Design the foot of a six-axis robot arm, 400 a year, which also houses the controller; it must keep out dust and splashes. Heights are from the stand, radii from the upright first axis, and angles from the socket panel's side, anticlockwise seen from above. The stand holds it by six M12 screws from below on Ø330, the first at 30°, and two 8 mm dowels on that circle at 60° and 240°. The first joint's output flange, Ø150, faces down at 123 mm and takes twelve M8 screws on Ø126, in sixteen even places from 11.25° less those at 78.75°, 168.75°, 258.75° and 348.75°, and a 6 mm dowel on that circle at 315°; the joint's turning case, Ø215, reaches down to 131 mm, and the Ø248 shoulder begins at 158 mm. From below come a Ø310 × 3 mm floor plate with eight M4 on Ø298, the first at 22.5°, and a controller that reaches 135 mm out and 85 mm up. An upright socket panel, 144 × 68 mm, sits 165 mm out, centred at 49 mm, and needs a 124 × 42 mm window and six M4, in two rows 59 mm apart with 66 mm from screw to screw. The arm tips and twists the foot with up to 1,500 N m.

The bolt circle sets the width: 165 mm plus a 13 mm boss fits inside a Ø370 bell. The bell narrows to Ø248 at the top, to meet the shoulder. A hollow shape like this, at 400 a year, suits a sand casting in A356, with sides that lean by one degree and rounded inside corners. Sharp ones could tear as the metal shrinks, so those under the joint's well, along the foot, round the six screw bosses and where the panel's wall meets foot and bosses have 5 mm. Two corners are plain. The one round the seat of the joint's screws is at a step only 1.5 mm high. The one where the panel's wall runs into the bell opens wider than 125°, and a 5 mm round would fill at most 5 × (1 / sin 62.5° − 1) = 0.6 mm.

Tipping loads the worst screw with 4 × 1,500 / (6 × 0.33) = 3.0 kN, so each M12 gets a boss 32 mm high and 22 mm of thread. The general wall is 5.5 mm. Under the joint's flange I leave a 12 mm plate, with a Ø96 eye for the harness, and a Ø217 well that clears the turning case by 1 mm all round.

A Ø280 opening below lets the controller in. The side is milled flat for the panel, with 12 mm of wall behind it. Both closures have a 1.3 mm step for a foam gasket, and their M4 holes, which lie outside it, must be blind so that they can't leak. A sand-cast face can stray by about 1 mm, and past the drill's point a 13 mm foot would leave only 0.8 mm and a 10 mm wall behind the panel 1.3 mm. So the foot is 15 mm thick and that wall 12 mm, which leaves 2.8 and 3.3 mm.

The model, in CadQuery:

```python
"""Base."""

import math
import cadquery as cq


def sin(angle):
    return math.sin(math.radians(angle))


def cos(angle):
    return math.cos(math.radians(angle))


GAP = 1  # between two links
BASE_HEIGHT = 157
R_J1 = 124
RUN_OUT = 10  # the cut for the joint starts three times this above the base's top
SEAM = 1.3
PITCH = {2.5: 0.45, 3: 0.5, 4: 0.7, 5: 0.8, 6: 1, 8: 1.25, 12: 1.75}
CLEAR = {2.5: 2.9, 3: 3.4, 4: 4.5, 5: 5.5, 6: 6.6, 8: 9, 12: 13.5}  # ISO 273 medium
HEAD_D = {2.5: 4.5, 3: 5.5, 4: 7, 5: 8.5, 6: 10, 8: 13, 12: 18}  # ISO 4762
EDGE = 0.5  # lead-in chamfer
SIXTEEN = [22.5 * k + 11.25 for k in range(16)]
KEEPERS = SIXTEEN[::4]  # these screws keep the cartridge together on the bench
MAINS = [a for a in SIXTEEN if a not in KEEPERS]  # these go through into the links
DOWEL_AT = 45
DOWEL_DEPTH = 8
DOWEL_PLAY = 0.03


class G50:
    """The sizes of the first joint's cartridge that the base is drawn to."""

    rim_r, out_r, eye_r = 107.5, 75, 48  # the turning case, the output flange, and the way for the harness
    z_face, plate = 7, 12  # level of the output flange's face, and the plate that is bolted to it
    link_r, link_bolt, dowel = 63, 8, 6


class J1:
    """The first joint: its cartridge, how far that stands out of the shoulder, and where it meets the base."""

    g, proud, skin_r = G50, 28, R_J1
    face = cq.Plane((0, 0, BASE_HEIGHT), (1, 0, 0), (0, 0, -1))


PAD = 1.5  # the machined seat of the link screws stands off the cast face
BASE_R, BASE_KNEE, BASE_NECK, BASE_WALL = 185, 86, 138, 5.5
KNEE_ROUND, NECK_ROUND = 45, 40
CAST_ROUND = 5  # inside corners of the base
FOOT_T = 15  # leaves 2.8 over the floor's blind M4
FOOT_R = 140
FLOOR_R = 155
FLOOR_SINK = 3.5
FLOOR_SEAL_R, FLAT_THREAD = 145, 6.1  # the step for the floor's gasket; blind M4 of floor and panel
FOOT_THREAD, FOOT_DOWEL = 22, 8
FOOT_CIRCLE, FOOT_BOLTS, FOOT_BOSS, FOOT_DOWELS = 165, [60 * k + 30 for k in range(6)], (13, 32), (60, 240)
FLOOR_CIRCLE, FLOOR_SCREWS = 149, [45 * k + 22.5 for k in range(8)]
FLAT_X, FLAT_Z, FLAT_WALL = 165, 14, 12  # the flat for the socket panel; its wall leaves 3.3 behind the blind M4
PANEL_WINDOW = (124, 42)
PANEL_ROUND = 8
PANEL_Z = 49
PANEL_SCREWS = [(u, v) for u in (-66, 0, 66) for v in (-29.5, 29.5)]
PANEL_SEAL = 4  # width of the step for the panel's gasket


def polar(r, angle):
    return r * cos(angle), r * sin(angle)


def circle_of(r, angles):
    """Places on a bolt circle."""
    return [polar(r, a) for a in angles]


def turned(*corners):
    """The solid that is revolved about z, from corners (r, z)."""
    return cq.Workplane("XZ").polyline(corners).close().revolve(360, (0, 0, 0), (0, 1, 0))


def rod(r, z0, z1):
    return cq.Workplane("XY", origin=(0, 0, z0)).circle(r).extrude(z1 - z0)


def block(x0, x1, y0, y1, z0, z1):
    return (
        cq.Workplane("XY")
        .box(abs(x1 - x0), abs(y1 - y0), abs(z1 - z0), centered=False)
        .translate((min(x0, x1), min(y0, y1), min(z0, z1)))
    )


def tap_drill(d):
    return round(d - PITCH[d] + 0.004, 2 if d < 3 else 1)


def blind_hole(d, depth, core, deeper):
    """A hole from z = 0 up that ends in the drill's point; below a thread or a reamed length the drill goes deeper."""
    return turned(
        (0, 0), (d / 2, 0), (d / 2, depth), (core / 2, depth),
        (core / 2, depth + deeper), (0, depth + deeper + 0.3 * core),
    )


def drilled(plane, places, hole):
    """The hole at each of the places, going in along the plane's normal."""
    return plane.pushPoints(places).eachpoint(lambda at: hole.val().moved(at), True)


def tapped(plane, places, d, depth):
    return drilled(plane, places, blind_hole(d, depth, tap_drill(d), round(2 * PITCH[d] + 0.2, 1)))


def reamed(plane, places, d, depth):
    return drilled(plane, places, blind_hole(d, depth, d - 0.2, 1))


def plate_levels(j):
    """Depths in a driven link of the floor round the cartridge, the face on the output flange and the screws' seat."""
    return j.proud, j.proud - GAP + j.g.z_face, j.proud - GAP + j.g.z_face + j.g.plate


def pad_r(g):
    return g.link_r + HEAD_D[g.link_bolt] / 2 + 1.5


def driven_holes(j):
    """The holes for screws and dowel."""
    g, (_, face, back) = j.g, plate_levels(j)
    seat = cq.Workplane(j.face).workplane(offset=face)
    depth = back + 0.1 - face
    screws = seat.pushPoints(circle_of(g.link_r, MAINS)).circle(CLEAR[g.link_bolt] / 2).extrude(depth)
    dowel = seat.pushPoints([polar(g.link_r, DOWEL_AT)]).circle((g.dowel + DOWEL_PLAY) / 2).extrude(depth)
    return screws.union(dowel)


def driven_seat(j):
    """What is turned out of a link for the joint that it is bolted to: the well, the pilot and the way for the harness."""
    g, (floor, face, back) = j.g, plate_levels(j)
    well_r = g.rim_r + 1
    bore = turned(
        (0, -3 * RUN_OUT), (j.skin_r + 9, -3 * RUN_OUT), (j.skin_r + 9, 0),
        (well_r + EDGE, 0), (well_r, EDGE), (well_r, floor),
        (g.out_r + EDGE, floor), (g.out_r, floor + EDGE), (g.out_r, face),
        (g.eye_r + EDGE, face), (g.eye_r, face + EDGE), (g.eye_r, back + 1), (0, back + 1),
    )
    return cq.Workplane(obj=bore.val().moved(cq.Location(j.face)))


def base_outline(wall=0):
    """The bell of the base as a sketch to revolve, or the room under its wall; its sides lean by one degree."""
    slope = math.atan2(BASE_NECK - BASE_KNEE, BASE_R - R_J1)
    drop = wall * math.tan((math.pi / 2 - slope) / 2)
    knee, neck = (BASE_R - 1.5 - wall, BASE_KNEE - drop), (R_J1 + 0.4 - wall, BASE_NECK - drop)
    return (
        cq.Sketch()
        .polygon([
            (0, -wall), (BASE_R - wall, -wall), knee, neck,
            (R_J1 - wall, BASE_HEIGHT + wall), (0, BASE_HEIGHT + wall), (0, -wall),
        ])
        .vertices(cq.selectors.NearestToPointSelector((*knee, 0)))
        .fillet(KNEE_ROUND - wall)
        .reset()
        .vertices(cq.selectors.NearestToPointSelector((*neck, 0)))
        .fillet(NECK_ROUND + wall)
        .reset()
    )


def revolved(sketch):
    return cq.Workplane("XZ").placeSketch(sketch).revolve(360, (0, 0, 0), (0, 1, 0))


def rounded(width, height, r):
    return cq.Sketch().rect(width, height).vertices().fillet(r).reset()


def foot_room(z, play, bosses=False):
    """What is free over the foot, or over its bosses, with rounded corners; it reaches a little into the walls, which are cut separately."""
    (beside_x, beside_y), top = polar(FOOT_CIRCLE, FOOT_BOLTS[0]), 2 * BASE_HEIGHT
    free = rod(BASE_R - BASE_WALL - z * sin(1), z, BASE_HEIGHT)
    free = free.cut(block(FLAT_X - FLAT_WALL + play, BASE_R, -BASE_R, BASE_R, 0, top))
    upright = []
    if bosses:
        start, count = FOOT_BOLTS[0], len(FOOT_BOLTS)
        free = free.cut(
            cq.Workplane("XY").polarArray(FOOT_CIRCLE, start, 360, count).circle(FOOT_BOSS[0]).extrude(top)
        ).cut(
            cq.Workplane("XY")
            .polarArray((FOOT_CIRCLE + BASE_R) / 2, start, 360, count)
            .rect(BASE_R - FOOT_CIRCLE, 2 * FOOT_BOSS[0])
            .extrude(top)
        )
        # The two bosses beside the panel also run squarely into the wall behind it.
        for side in (1, -1):
            free = free.cut(block(beside_x, BASE_R, side * (beside_y - FOOT_BOSS[0]), side * beside_y, 0, top))
        upright = (
            free.edges("|Z")
            .filter(lambda e: math.hypot(e.startPoint().x, e.startPoint().y) > FOOT_CIRCLE + 1)
            .vals()
        )
    return free.newObject(free.faces("<Z").edges().vals() + upright).fillet(CAST_ROUND)


def base_foot():
    """The foot and its screw bosses, with the rounds between them and the walls."""
    return (
        cq.Workplane("XY", origin=(0, 0, -2 * BASE_WALL))
        .circle(BASE_R)
        .circle(FOOT_R)
        .extrude(2 * FOOT_BOSS[1] + 2 * BASE_WALL)
        .cut(foot_room(FOOT_T, 0.2, True))
        .cut(foot_room(FOOT_BOSS[1], 0.1))
    )


def base_room():
    """The hollow of the base, short of its foot, the cup for J1 and the wall behind the flat."""
    back = BASE_HEIGHT - plate_levels(J1)[2]
    cup = [
        (0, back), (pad_r(G50), back), (pad_r(G50), back + PAD), (G50.out_r + 12, back + PAD),
        (BASE_R, BASE_NECK), (BASE_R, 2 * BASE_HEIGHT), (0, 2 * BASE_HEIGHT), (0, back),
    ]
    section = base_outline(BASE_WALL).polygon(cup, mode="s").reset().vertices(">Y").fillet(CAST_ROUND).reset()
    return (
        revolved(section)
        .cut(block(FLAT_X - FLAT_WALL, BASE_R, -BASE_R, BASE_R, 0, BASE_HEIGHT))
        .cut(base_foot())
    )


def make_base():
    under = cq.Workplane("XY")
    floor = cq.Workplane("XY", origin=(0, 0, FLOOR_SINK))
    # On the base's flat, looking into it.
    panel = cq.Workplane(cq.Plane((FLAT_X, 0, PANEL_Z), (0, 1, 0), (-1, 0, 0)))
    width, height = PANEL_WINDOW
    seal = rounded(width + 2 * PANEL_SEAL, height + 2 * PANEL_SEAL, PANEL_ROUND + PANEL_SEAL)
    window = rounded(width, height, PANEL_ROUND)
    return (
        revolved(base_outline())
        .cut(base_room())
        .cut(driven_seat(J1))
        .cut(driven_holes(J1))
        .cut(block(FLAT_X, BASE_R + 1, -BASE_R, BASE_R, FLAT_Z, BASE_HEIGHT))
        .cut(rod(FLOOR_R + 0.5, 0, FLOOR_SINK))
        .cut(rod(FLOOR_SEAL_R, 0, FLOOR_SINK + SEAM))
        .cut(panel.placeSketch(seal).extrude(SEAM))
        .cut(panel.placeSketch(window).extrude(FLAT_WALL + 1))
        .cut(tapped(panel, PANEL_SCREWS, 4, FLAT_THREAD))
        .cut(tapped(floor, circle_of(FLOOR_CIRCLE, FLOOR_SCREWS), 4, FLAT_THREAD))
        .cut(tapped(under, circle_of(FOOT_CIRCLE, FOOT_BOLTS), 12, FOOT_THREAD))  # the stand's six M12
        .cut(reamed(under, circle_of(FOOT_CIRCLE, FOOT_DOWELS), FOOT_DOWEL, DOWEL_DEPTH))  # its two dowels, 8 H7
    )


result = make_base()
```
